Along each upper side of a robot's cargo body runs a member that ties three uprights together and carries roof and mast. Its datum is the middle of its underside. The uprights are 20 mm square, at x = −400, 0 and 400 mm, each with an M5 thread up its centre. Cross members hang beneath at x = ±120 and ±330, and corner braces meet its inner side at x = ±367; all these use M5 screws and must be easy to shift later. Screw heads or 8 mm sleeves come down from above over the uprights. Someone may lean on it with 300 N between two uprights. It stands in sun and dry air, and 20 are needed a year.

Parts that will be moved call for slots, so I saw this from bought 25 mm profile with a 6 mm slot in every face. Nuts slide to wherever a cross member or brace goes. A length of 820 mm ends flush with the outer uprights.

Leaning gives at most 300 N × 400 mm / 4 = 30 N m. The section has about 20,000 mm⁴, so the stress is near 19 MPa, low for 6063-T6.

Over each upright a 5.5 mm hole goes through, with a 10 mm counterbore down to the upper slot's floor. A screw that bore on the slot's 2 mm lips would bend them; on the floor it bears on 9 mm of core. The same counterbore takes a head or a sleeve, so all three holes are alike.

The model, in CadQuery:

```python
"""Top side rail. The origin is at the middle of its length and section, 12.5 mm above the middle of its underside."""

import cadquery as cq

CLEAR = {3: 3.4, 4: 4.5, 5: 5.5, 6: 6.6, 8: 9}  # clearance holes
MODULE_L = 1000
MODULE_R = 90
PROFILE = 20
TOP_PROFILE = 25
CORE_D = 4.2
SLOT_W = 6
SLOT_LIP = 2
SLOT_ROOM = 12
SLOT_FLOOR, PROFILE_R = {PROFILE: 4, TOP_PROFILE: 4.5}, 1
CORNER_Y = MODULE_L / 2 - MODULE_R
SIDE_POST_Y = CORNER_Y - PROFILE / 2
HEAD_SINK_D = 10


def slot_points(size):
    """One T-slot of a profile, opening toward +x."""
    face, floor = size / 2, SLOT_FLOOR[size]
    half = [(face, -SLOT_W / 2), (face - SLOT_LIP, -SLOT_W / 2), (face - SLOT_LIP, -SLOT_ROOM / 2), (floor + 3.1, -SLOT_ROOM / 2), (floor, 3.1 - SLOT_ROOM / 2)]
    return half + [(x, -y) for x, y in reversed(half)]


def rail(size, length):
    """A profile along x."""
    piece = (
        cq.Workplane("XY")
        .box(length, size, size)
        .edges("|X")
        .fillet(PROFILE_R)
        .faces(">X")
        .workplane(origin=(0, 0, 0))
        .hole(CORE_D)
    )
    slot = cq.Workplane("YZ").polyline(slot_points(size)).close().extrude(length / 2, both=True)
    for i in range(4):
        piece = piece.cut(slot.rotate((0, 0, 0), (1, 0, 0), 90 * i))
    return piece


SIDE_RAIL_HOLES = (-SIDE_POST_Y, 0, SIDE_POST_Y)
length = 2 * CORNER_Y
holes = SIDE_RAIL_HOLES

# upright holes for the screws that go into the uprights' cores, heads sunk to the slot floor
result = (
    rail(TOP_PROFILE, length)
    .copyWorkplane(cq.Workplane("XY", origin=(0, 0, TOP_PROFILE / 2)))
    .pushPoints([(x, 0) for x in holes])
    .cboreHole(CLEAR[5], HEAD_SINK_D, TOP_PROFILE / 2 - SLOT_FLOOR[TOP_PROFILE])
)
```
